A low cabinet holds the generator of a welding machine and needs a closed top, because a conveyor passes over it. The cabinet's frame is 1190 mm long and 400 mm deep, of steel tubes 50 mm wide along all four edges. From its front left corner, a motor lead comes down through an M20 gland at 595 mm along and 330 mm back. A foot of the machine's guard is bolted down at 477.5 mm along and 25 mm back, directly over the front tube, into a tapped steel pad of 60 x 50 x 12 mm that is welded onto the top. People will lean on the top or set tools on it, say 200 N in the middle. It is coated together with the frame. Yearly need: 30.

The top has to close an opening of 1090 x 300 mm and bear a hand or a toolbox. The guard's foot presses straight through it into the tube, but when the foot is pulled upward, the pad pulls on the sheet and its welds. A flat sheet of DC01, laser cut to the frame's full 1190 x 400 mm, does that and can be stitch welded to the tubes all round, with one stitch on the front edge right under the pad.

I take 1.5 mm. Stiffness goes with the cube of thickness, so 1 mm would sag 3.4 times as much under the same load, and the sheet still weighs only 5.6 kg. The corners have a 3 mm radius. The one hole is 20.5 mm for the gland, cut in the same pass, so the sheet needs no folding and no drilling.

CAD program (CadQuery, mm):

```python
"""Annex top: the sheet that closes the low cabinet, here called the right cabinet.

Its origin is the middle of its underside; x runs along it to the right, and y to the back.
ANNEX_X, ANNEX_Y and MOTOR_LEAD_AT are places in the whole machine; the cabinet's front left corner is at (ANNEX_X, ANNEX_Y).
"""

import cadquery as cq

BASE_L = 1060
TUBE_R = 3
ANNEX_X, ANNEX_Y, ANNEX_L, ANNEX_D = BASE_L, 900, 1190, 400  # the right cabinet
ANNEX_TOP_T = 1.5
MOTOR_LEAD_AT = (1655, 1230)  # way through the right cabinet's top

centre = (ANNEX_X + ANNEX_L / 2, ANNEX_Y + ANNEX_D / 2)

result = (
    cq.Workplane("XY")
    .box(ANNEX_L, ANNEX_D, ANNEX_TOP_T, centered=(True, True, False))
    .edges("|Z")
    .fillet(TUBE_R)
    .faces(">Z")
    .workplane(origin=(0, 0, ANNEX_TOP_T))
    .pushPoints([(MOTOR_LEAD_AT[0] - centre[0], MOTOR_LEAD_AT[1] - centre[1])])
    .hole(20.5)
)
```
